One of two upright plates that hold a small gear motor inside a walking toy's torso; 40,000 a year, for indoor use. Measured from the output shaft's axis, the plate lies flat on the gearbox and locates it by a boss 7.2 mm across round the shaft and, on one of the two sides, a 4 mm peg 11 mm above, and it must clear a 3 mm wide hook that stands 1.6 mm proud between 32 and 34.5 mm up; front and back plates, inner faces 12 mm either side, have mortises 2.2 by 6 mm centred 14.5 mm up, and a 2 mm floor plate with an 8.1 mm wide tenon lies 11.3 to 13.3 mm below. Two 2.3 mm tapping screws bite 38 mm up, 8.2 mm either side of the centre, where the point of a third comes in; the floor pulls down with up to 10 N when a battery is taken out, and a battery holder begins 16.3 mm below the shaft.

Everything here lies in one plane, so I laser-cut the plate from 2 mm plywood, whose crossed plies resist splitting round the holes. It is 24 mm wide, which sets the gap between front and back plates, and a 6.1 mm tenon on each edge grips its 6 mm mortise while the glue sets.

Holes of 7.5 and 4.3 mm seat the boss and the peg with 0.15 mm all round, so the gearbox can't turn in the torso. A window 11 by 8 mm clears the hook.

The floor could sit in an open notch, but then glue alone would carry the pull. I close the mortise with a tongue 14 mm wide that leaves 2 mm of wood underneath and ends 0.9 mm above the battery holder. With all 10 N on one plate, that strip sees 10 × 8/8 = 10 N mm on 1.33 mm³, or 7.5 MPa. The screws get 1.8 mm pilots.

The model, in build123d:

```python
"""Side plate. Seats the gearbox by its boss and peg; the window clears the hook of the motor's strap."""

from build123d import *

PLY = 2
MORTISE_W = PLY + 0.2
GRIP = 0.1  # between the cut edges of tenon and mortise: holds the joint while its glue sets
END_PLAY = 0.3  # at each end of what lies between the face plates
LEAD_IN = 0.4  # chamfer on the tenons' ends
PILOT_D = 1.8
BOX_BOTTOM = -11
BOSS_D = 7.2
PEG_D, PEG_Z = 4, 11
SEAT_PLAY = 0.3  # on the diameters of the holes for boss and peg, and under the gearbox's end
TORSO_BOTTOM = BOX_BOTTOM - SEAT_PLAY - PLY
SIDE_W, SIDE_TOP = 24, 42.5
TENON_W, TENON_Z = 6, 14.5
FLOOR_TENON_W, FLOOR_Z = 8, TORSO_BOTTOM + PLY / 2
STIRRUP_W, STIRRUP_H, STIRRUP_R = 14, MORTISE_W + 2 * PLY, 1.5  # closes the floor plate's mortise
WINDOW_W, WINDOW_BOTTOM, WINDOW_TOP = 11, 27, 35
SHOULDER_Z = 38
BAR_L = SIDE_W - 2 * END_PLAY
BAR_EDGE = 3.5
BAR_SCREW_X = BAR_L / 2 - BAR_EDGE
FROM_BOTTOM = (Align.CENTER, Align.MIN)


def tenon(width):
    """A tenon along +x from its shoulder, one sheet long, for a mortise of that width."""
    with BuildSketch() as sketch:
        Rectangle(PLY, width + GRIP, align=(Align.MIN, Align.CENTER))
        chamfer(sketch.vertices().group_by(Axis.X)[-1], LEAD_IN)
    return sketch.sketch


with BuildPart() as plate:
    with BuildSketch():
        with Locations((0, TORSO_BOTTOM)):
            Rectangle(SIDE_W, SIDE_TOP - TORSO_BOTTOM, align=FROM_BOTTOM)
        with Locations((0, FLOOR_Z)):  # a closed mortise, in which the floor plate hangs with the cells
            RectangleRounded(STIRRUP_W, STIRRUP_H, STIRRUP_R)
            Rectangle(FLOOR_TENON_W, MORTISE_W, mode=Mode.SUBTRACT)
        with Locations((0, TENON_Z)), PolarLocations(SIDE_W / 2, 2):
            add(tenon(TENON_W))
        Circle((BOSS_D + SEAT_PLAY) / 2, mode=Mode.SUBTRACT)
        with Locations((0, PEG_Z)):
            Circle((PEG_D + SEAT_PLAY) / 2, mode=Mode.SUBTRACT)
        with Locations((0, WINDOW_BOTTOM)):
            Rectangle(WINDOW_W, WINDOW_TOP - WINDOW_BOTTOM, align=FROM_BOTTOM, mode=Mode.SUBTRACT)
        with Locations((0, SHOULDER_Z)), GridLocations(BAR_SCREW_X, 0, 3, 1):
            Circle(PILOT_D / 2, mode=Mode.SUBTRACT)
    extrude(amount=PLY)

result = plate.part
```
